A light beam watches for rice in the neck of a feeder. On each side it passes through a white HDPE guide block, and rice must not pack into the hole.

- The hole is 5 mm in diameter and level.
- Along its axis it is 42 mm long, from the block's flat outer face to the inner face, which leans about 18° from upright.
- Sticky, warm rice slides down the inner face all day and must not build up in front of the beam.
- The blocks are washed in hot water with the piece in place, so it must hold without glue.
- Two per machine, 120 a year.

Filling the whole hole leaves no pocket for rice, so the window is a solid clear rod. Polycarbonate stands hot washing and knocks. Centreless-ground rod already has the right surface; it only needs sawing to length and its ends polished for the beam.

The diameter is 5.1 mm in a 5 mm hole. The softer HDPE gives way and grips the rod along its length, with no glue or lip.

It is 43 mm long, pushed in flush with the outer face. On the axis it then stands 1 mm proud of the leaning inner face. Because of the lean its square end is proud by about 0.2 mm at one edge and 1.8 mm at the other, and nowhere sunk. Passing rice wipes it clean.

The part in FreeCAD (millimetres):

```python
"""Neck window. A clear rod that fills the hole for the neck sensors' beam; the rice wipes its end."""

import FreeCAD as App
import Part
from FreeCAD import Vector

BEAM_D = 5
WINDOW_GRIP = 0.1
NECK_WINDOW_L = 43

result = Part.makeCylinder((BEAM_D + WINDOW_GRIP) / 2, NECK_WINDOW_L, Vector(0, 0, 0))
Part.show(result)
```
